The visible cover of a robot's turning camera head. 30,000 a year; its surface is what the buyer looks at.

- Datum: the turning axis, and the flat deck under the head as z = 0. The deck is 84 mm across.
- It screws to a disc 75.2 mm across, top face at z 4.4, with three 2.3 mm holes at radius 31: one at the back, the others 120° either side. Above each hole a column 7 mm across is free.
- Lens: 12 mm barrel pointing forward, axis at z 19.6, front face 23.5 mm ahead of the turning axis. It sees 90° across and 59° high, and nothing of the dome may show.
- Camera holder behind it: 14.6 mm square about the lens axis, to 7 mm ahead of the turning axis, then 14 mm round, to 13.5 mm ahead.
- The cover turns 175° each way without touching the deck.
- Loads: 50 N pressed on top; the robot's 9 N when lifted by the head.

A part of a sphere suits a cover that turns over a round deck. I take a radius of 43.8 mm, which meets the deck's edge at 84 mm across and leaves about 0.5 mm over the camera holder. It stops 0.5 mm above the deck so that it never rubs.

The lens would sit behind the sphere's surface and see its edge, so an arched recess is scooped out round it. The recess has a sill that falls 17° forward. The lowest ray falls 29.5° and still passes a few millimetres over the sill's front edge. The lens comes through a 12.6 mm hole.

ABS, 2 mm thick, takes a polished finish from the mould. Three bosses, 4 mm across at the tip, stand on the disc and take 2 mm screws from below. Pressed right over one of them, the dome puts 50 N on the 8.4 mm² left round the disc's 2.3 mm hole, or 5.9 MPa. The gate hides under the rim at the back, in a pocket 0.7 mm deep that opens inward. Its stub can stand 0.5 mm proud, which on the rim itself would fill the gap and rub on the deck; in the pocket it ends 0.2 mm above the rim and needs no trimming. The pocket has room for a gate 0.8 mm by 2 mm, the longer side along the rim, and leaves at least 0.8 mm of wall outside it, so it doesn't show.

CAD program (CadQuery, mm):

```python
"""Dome. The deck lies at z = 139 here, not at 0; the turning axis is x = y = 0, and forward is -y."""

import math
import cadquery as cq

DECK_Z = 139
DRAFT = 0.6
DOME_R, DOME_Z, DOME_WALL, DOME_GAP = 43.8, 126.6, 2, 0.5
RECESS_Y, RECESS_OPEN, RECESS_BLEND, SILL_Z, SILL_SLOPE = -19.2, 21, 1, 152, 17
LENS_D = 12
LENS_Z = 158.6
BASE_Z = 141.8
BASE_T = 1.6
DOME_SCREW_R = 31
SMALL = 2
SMALL_PILOT = 1.58
GATE_ROOM = 0.7  # left free over the gate, whose stub stands up to 0.5 proud
DOME_GATE, GATE_POCKET = (0, 37.8), 6  # centre and diameter of a pocket that cuts only the inner side of the rim


def polar(r, degrees):
    return r * math.cos(math.radians(degrees)), r * math.sin(math.radians(degrees))


def above(plane):
    """A block that covers everything on the upper side of the plane."""
    return cq.Workplane(plane).rect(200, 200).extrude(100)


def recess(depth):
    """The arched recess round the lens, grown by depth: a hollow back wall over a sloping sill."""
    half, back = 28 + 1.6 * depth, RECESS_Y + depth
    front = back - half * half / (RECESS_OPEN + 2.2 * depth)
    arch = (
        cq.Workplane("XY", origin=(0, 0, DECK_Z - 4))
        .bezier([(-half, front - 1.5), (0, 2 * back - front - 1.5), (half, front - 1.5)])
        .close()
    )
    scoop = cq.Solid.extrudeLinear(cq.Face.makeFromWires(arch.val()), cq.Vector(0, 0.05, 1) * 40)
    rise = polar(1, SILL_SLOPE)
    sill = cq.Plane(
        origin=(0, RECESS_Y, SILL_Z - depth / rise[0]), xDir=(1, 0, 0), normal=(0, -rise[1], rise[0])
    )
    return cq.Workplane(obj=scoop).intersect(above(sill))


def posts(spots, tip, root, d):
    """Round bosses, or their cores, of diameter d at the height tip and drafted toward the height root."""
    wide = d + 2 * abs(tip - root) * math.tan(math.radians(DRAFT))
    low, high = (wide, d) if root < tip else (d, wide)
    post = cq.Solid.makeCone(low / 2, high / 2, abs(tip - root), cq.Vector(0, 0, min(tip, root)))
    return cq.Workplane("XY").pushPoints(spots).eachpoint(lambda loc: post.moved(loc))


def pilots(spots, mouth, end, d):
    """Cored holes of diameter d at the height mouth, drafted toward the height end."""
    return posts(spots, end, mouth, d - 2 * abs(end - mouth) * math.tan(math.radians(DRAFT)))


def ring_of(r, first):
    return [polar(r, first + 120 * k) for k in range(3)]


DOME_SCREWS = ring_of(DOME_SCREW_R, 90)


def dome_body(depth):
    body = (
        cq.Workplane("XY")
        .sphere(DOME_R - depth)
        .rotate((0, 0, 0), (0, 0, 1), 90)
        .translate((0, 0, DOME_Z))
        .cut(recess(depth))
    )
    if not depth:
        body = body.edges().filter(lambda edge: edge.Center().y < RECESS_Y + 2).fillet(RECESS_BLEND)
    return body


def lens_bore(end=-45):
    return cq.Workplane("XZ", origin=(0, -14, LENS_Z)).circle(LENS_D / 2 + 0.3).extrude(-end - 14)


def dome_blank():
    room = dome_body(DOME_WALL).cut(posts(DOME_SCREWS, BASE_Z + BASE_T, DOME_Z + DOME_R, 2 * SMALL))
    return (
        dome_body(0)
        .intersect(above(cq.Plane(origin=(0, 0, DECK_Z + DOME_GAP))))
        .cut(room)
        .cut(pilots(DOME_SCREWS, BASE_Z + 1, BASE_Z + 12.4, SMALL_PILOT))
        .cut(posts([DOME_GATE], DECK_Z + DOME_GAP + GATE_ROOM, DECK_Z, GATE_POCKET))  # keeps the gate's stub off the deck
    )


result = dome_blank().cut(lens_bore())
```
